Behind the door opening of a sheet-steel front, one of these runs across the top and one across the bottom. The shut door lands on it, and it stiffens the front. With 4,000 fronts a year, 8,000 are needed.

Datum: the opening's edge, on the front plate's back; y outward, away from the opening.

- The door's edge lies at y = -1.5, its back level with the plate's back. At least 5 mm of it should land.
- Side frames stand at both ends, 264 apart. They end at y = 24 at the top and y = 28 at the bottom; finish level with them.
- A fixed steel cover behind has a rim 6.7 behind the plate's back, its outer face at y = 0.5 at the top and 4.5 at the bottom. The front swings away from it.
- It is welded to the plate and painted with it.

One shape can serve both ends if it is wide enough for the worse one. At 37 mm, set level with the side frames, it reaches 13 mm into the opening at the top and 9 mm at the bottom. The door then lands on 11.5 and 7.5 mm.

The part is 1.2 mm steel, cut on a laser and bent once. Thin sheet is enough because the plate it is welded to carries most of the load, and low-carbon steel spot welds easily.

The outer edge is turned back 12 mm. This leg stiffens the strip across the front's width. It also hangs 5.3 mm past the fixed cover's rim, about 22 mm outside it, so it clears the rim as the front swings. The length of 263 mm leaves 0.5 mm at each side frame for fitting up before welding.

CAD program (FreeCAD, mm):

```python
"""End frame. Door stop across the top and bottom. Origin: middle of its free edge, on the front plate's back.
The brief's datum, the opening's edge, lies at y = 13 here at the top and y = 9 at the bottom."""

import math
import FreeCAD as App
import Part
from FreeCAD import Vector

FRAME_T = 1.2
CLEAR_W = 264
CLEAR_H = 732
FRAME_L = 806
END_FRAME_LEG = 12
END_FRAME_L = CLEAR_W - 1

x0 = -END_FRAME_L / 2
depth = (FRAME_L - CLEAR_H) / 2
inner_r = FRAME_T
outer_r = inner_r + FRAME_T

# Centre of the bend
bend_y = depth - outer_r
bend_z = -outer_r


def bend_point(radius, angle):
    """Point on the bend, at an angle from +y towards +z."""
    a = math.radians(angle)
    return Vector(x0, bend_y + radius * math.cos(a), bend_z + radius * math.sin(a))


outer = [bend_point(outer_r, a) for a in (90, 45, 0)]
inner = [bend_point(inner_r, a) for a in (0, 45, 90)]
free_top = Vector(x0, 0, 0)
free_bottom = Vector(x0, 0, -FRAME_T)
leg_outer = Vector(x0, depth, -END_FRAME_LEG)
leg_inner = Vector(x0, depth - FRAME_T, -END_FRAME_LEG)

section = Part.Wire([
    Part.LineSegment(free_top, outer[0]).toShape(),
    Part.Arc(*outer).toShape(),
    Part.LineSegment(outer[-1], leg_outer).toShape(),
    Part.LineSegment(leg_outer, leg_inner).toShape(),
    Part.LineSegment(leg_inner, inner[0]).toShape(),
    Part.Arc(*inner).toShape(),
    Part.LineSegment(inner[-1], free_bottom).toShape(),
    Part.LineSegment(free_bottom, free_top).toShape(),
])

frame = Part.Face(section).extrude(Vector(END_FRAME_L, 0, 0))

result = frame
Part.show(result)
```
